- The turning root of a robot's leg. It runs on two ball bearings round a fixed sleeve and carries the leg on its outer face, which is the datum; depths run inward.
- Bearings: 25 × 32 × 4 mm, at depths of 4 to 8 and 18 to 22 mm.
- Leg bracket: a 31.94 mm pilot 1.5 mm long, and four M2 screws on a 36 mm circle.
- Stop: a loose ring, 33.2 mm across, lies at 22.5 to 24.5 mm. Its tab, 16° wide, reaches a radius of 20 mm. The hub must push the tab after turning 142° either way from the opposite side.
- A 3.5 mm harness runs outward along the hub and is tied to it.
- A fixed Hall switch, 21.5 mm from the axis at a depth of 19 mm, must see a 3 × 2 mm magnet at the swivel's zero. The switch then stands 190° round from the harness, anticlockwise as seen from outside.
- The shell's opening is 43 mm.
- Loads: 6 N m of bending and 3 N m at the stop.
- Six a year, for indoor use.

With a 43 mm opening, a 40 mm outside leaves 1.5 mm all round. The hub is turned from 6061 and black anodised.

Each bearing has a seat from its own end, with 0.02 mm of press, against a 10 mm wide inner shoulder of 30 mm bore. The bearing centres lie 14 mm apart, so the 6 N m becomes a couple of 430 N.

The four M2 threads sit midway in the 4 mm wall outside the bearing seat, with 1 mm of metal on either side.

The stop is a lip left standing at the inner end, 60° wide and 3 mm thick. With the 16° tab it gives 180 − 30 − 8 = 142°. At 3 N m it pushes with 160 N.

An 8 mm groove for the harness is milled along the outside. It splits the lip and leaves 0.8 mm over the bearing seats. A shallow ring groove between the bearings lets the tie lie flush. The magnet is glued into a blind radial hole.

The part in CadQuery (millimetres):

```python
"""Root hub. z runs outward from the robot's centre: the outer face lies at z = 81, so a depth is 81 - z.
Angles run from the harness's groove, anticlockwise as seen from outside."""

import math
import cadquery as cq

DRUM_TO = 56.5
ROOT_BEARING = (25, 32, 4)  # 6705: bore, outside, width
ROOT_BEARINGS_AT = (59, 73)
HUB_D, HUB_FROM, HUB_TO, HUB_SHOULDER, HUB_CIRCLE = 40, 56, 81, 30, 36
GROOVE_W, GROOVE_FLOOR = 8, 16.8  # the harness's way along the hub
TIE_Z = 69
TIE_T = 1
TIE_SEAT_W = 5
LIP_HALF = 30
RING_T = 2
LIP_BORE, HUB_FACE = 34, DRUM_TO + RING_T + 0.2
HOME_Z = 62
HOME_CLOCK = 190
MAGNET_D, MAGNET_L, GLUE_PLAY = 3, 2, 0.05
SEAT_PRESS = 0.02
LEAD_IN = 0.3
PITCH = {1.6: 0.35, 2: 0.4, 2.5: 0.45, 3: 0.5, 6: 1}
DRILL_POINT = 0.3  # times the drill
DOWN = (0, 0, -1)


def polar(r, angle, *rest):
    return (r * math.cos(math.radians(angle)), r * math.sin(math.radians(angle)), *rest)


def quarters(first=45):
    return [first + 90 * k for k in range(4)]


def bolt_circle(d, z, along=DOWN, angles=quarters()):
    return [(polar(d / 2, a, z), along) for a in angles]


def radial(d, z, angles=quarters()):
    return [(polar(d / 2, a, z), polar(-1, a, 0)) for a in angles]


def drilling(spots, d, depth, tap=0, tap_depth=0):  # spots: (mouth, direction)
    return spots, d, depth, tap, tap_depth


def tapped(spots, size, thread, depth=None):
    return drilling(spots, round(size - PITCH[size], 2), depth or thread + 2 * PITCH[size], size, thread)


def mouth(spot):
    """The place of a screw in that hole: z points out of it."""
    return cq.Location(cq.Plane(origin=spot[0], normal=-cq.Vector(*spot[1])))


MAGNET_HOLE = drilling(radial(HUB_D, HOME_Z, [HOME_CLOCK]), MAGNET_D + GLUE_PLAY, MAGNET_L)
HUB_HOLES = [tapped(bolt_circle(HUB_CIRCLE, HUB_TO), 2, 5), MAGNET_HOLE]


def bore_end(d, z, way):
    return [(d / 2 + LEAD_IN, z), (d / 2, z + way * LEAD_IN)]


SEAT_R = (ROOT_BEARING[1] - SEAT_PRESS) / 2  # N7
HUB_TOP_SEAT = [*bore_end(2 * SEAT_R, HUB_TO, -1), (SEAT_R, ROOT_BEARINGS_AT[1]), (HUB_SHOULDER / 2, ROOT_BEARINGS_AT[1])]
HUB_LOW_SEAT = [(LIP_BORE / 2, HUB_FROM), (LIP_BORE / 2, HUB_FACE), *bore_end(2 * SEAT_R, HUB_FACE, 1),
                (SEAT_R, ROOT_BEARINGS_AT[0] + ROOT_BEARING[2]), (HUB_SHOULDER / 2, ROOT_BEARINGS_AT[0] + ROOT_BEARING[2])]
TIE_SEAT = [(HUB_D / 2 - depth, TIE_Z + side * TIE_SEAT_W / 2) for depth, side in ((0, -1), (TIE_T, -1), (TIE_T, 1), (0, 1))]


def turned(*outline):
    """Revolves an outline of (radius, z) about z."""
    return cq.Workplane("XZ").polyline(outline).close().revolve(360, (0, 0, 0), (0, 1, 0))


def drilled(body, *drillings):
    """Cuts holes, with their drill points and threads."""
    for spots, d, depth, tap, tap_depth in drillings:
        r = d / 2
        outline = [(0, -depth - DRILL_POINT * d), (r, -depth)]
        if tap:
            outline += [(r, -tap_depth), (tap / 2, -tap_depth), (tap / 2, 0)]
        else:
            outline += [(r, 0)]
        tool = turned(*outline, (0, 0)).val()
        for spot in spots:
            body = body.cut(cq.Workplane(obj=tool.moved(mouth(spot))))
    return body


def sector(r, first, last, z, height):
    """A slice of a disc, anticlockwise from first to last."""
    return (
        cq.Workplane("XY", origin=(0, 0, z))
        .lineTo(*polar(r, first))
        .threePointArc(polar(r, (first + last) / 2), polar(r, last))
        .close()
        .extrude(height)
    )


def make_root_hub():
    beside_lip = sector(HUB_D, LIP_HALF, 360 - LIP_HALF, HUB_FROM, HUB_FACE - HUB_FROM)
    groove = cq.Workplane("XY", origin=(GROOVE_FLOOR, 0, HUB_FROM)).box(
        GROOVE_W, GROOVE_W, HUB_TO - HUB_FROM, centered=(False, True, False)
    )
    hub = (
        turned((HUB_D / 2, HUB_FROM), *TIE_SEAT, (HUB_D / 2, HUB_TO), *HUB_TOP_SEAT, *HUB_LOW_SEAT[::-1])
        .cut(beside_lip)
        .cut(groove)
    )
    return drilled(hub, *HUB_HOLES)


result = make_root_hub()
```
